Two of these feed 24 V and 1.2 A to a robot vacuum whenever it parks, several times a day for years; 200,000 a year. Each is fixed by one 2.2 mm screw to a 5 mm boss on the rear of a wall. From the screw's centre on that boss, the robot's nickel-plated pad is met 28.5 mm lower and 18.7 mm forward. Seen from above, the pad's face is turned 14° from the wall's. A lead 1.8 mm thick brings the current to a point 5 mm above the screw's centre. On the way there the part passes through a slot 6.8 mm wide and 10 high, in a wall 2.5 mm thick whose front face lies 7.8 mm forward. The robot may stop a millimetre short. Stops beside the slot let a foot push the tip about 2 mm past its parked position. Sleeves and mop threads brush past it.

It has to be spring and conductor at once, so I form it from phosphor bronze strip, 6 × 0.38 mm, nickel plated to suit the pad.

The strip runs down behind the wall as a leaf and then turns forward through the slot as a nose. From the screw's head to the tip's height there are about 26 mm to bend. Free, the tip stands 2 mm further out than when parked, so a robot that stops 1 mm short still makes contact. The force is 3 × 110,000 × 0.0274 × 2 / 26³ = 1 N, and the stress 26 / 0.144 = 180 MPa. A foot that pushes it another 2 mm doubles that to about 360 MPa, so the strip must be spring-hard.

The nose ends in a flat 3.5 mm long, and the strip then turns back into the slot. Even when free, its end stays behind the wall's front face, so no thread can hook it. Blanking and bending suit 200,000 a year. Since the pad is turned 14°, it meets the flat at one side edge only. A burr there would scrape off the pad's nickel, so the strip is blanked with its burr toward the inside of the nose, and plated afterwards.

The root runs on 6.6 mm above the screw's centre, and the lead is soldered there.

The model, in CadQuery:

```python
"""Dock contact. As the docked robot holds it; free, it stands 2 further out.

The origin is the middle of the root's rear face, with y down and z forward; the screw's hole is 0.63 below it."""

import math
import cadquery as cq

SMALL_CLEAR = 2.5
# CONTACT_Z and PRONG_Z are the heights of pad and screw above the floor.
CONTACT_Z = 71.5
PRONG_W = 6
PRONG_T = 0.38
PRONG_ROOT = 12
PRONG_Z = 100
PRONG_LEGS = [(4, 18), (86, 14.1), (-90, 3.5), (-90, 13)]
BEND_R = 1.5
PRONG_ROOT_Z = CONTACT_Z + PRONG_ROOT / 2 + PRONG_LEGS[0][1] + 2 * BEND_R + PRONG_T + PRONG_LEGS[2][1] / 2


def chord(r, bend, heading):
    """The step from start to end of an arc that sets out at heading and turns by bend."""
    length = 2 * r * math.sin(math.radians(abs(bend) / 2))
    angle = math.radians(heading + bend / 2)
    return length * math.cos(angle), length * math.sin(angle)


def bent_strip(root, legs, t, w):
    """A strip along y whose flat root is centred on the origin; legs are (bend, flat), a positive bend is upward."""
    heading = 0
    section = cq.Workplane("YZ").moveTo(-root / 2, 0).hLine(root)
    # out along the lower face
    for bend, flat in legs:
        r = BEND_R + t if bend > 0 else BEND_R
        section = section.tangentArcPoint(chord(r, bend, heading), relative=True)
        heading += bend
        section = section.polarLine(flat, heading)
    section = section.polarLine(t, heading + 90)
    # and back along the upper one
    for bend, flat in reversed(legs):
        r = BEND_R if bend > 0 else BEND_R + t
        section = section.polarLine(-flat, heading)
        heading -= bend
        section = section.tangentArcPoint(chord(-r, bend, heading), relative=True)
    return section.hLine(-root).close().extrude(w / 2, both=True)


screw_hole = (
    cq.Workplane("XY")
    .moveTo(0, PRONG_ROOT_Z - PRONG_Z)
    .circle(SMALL_CLEAR / 2)
    .extrude(PRONG_T)
)
prong = bent_strip(PRONG_ROOT, PRONG_LEGS, PRONG_T, PRONG_W).cut(screw_hole)

result = prong
```
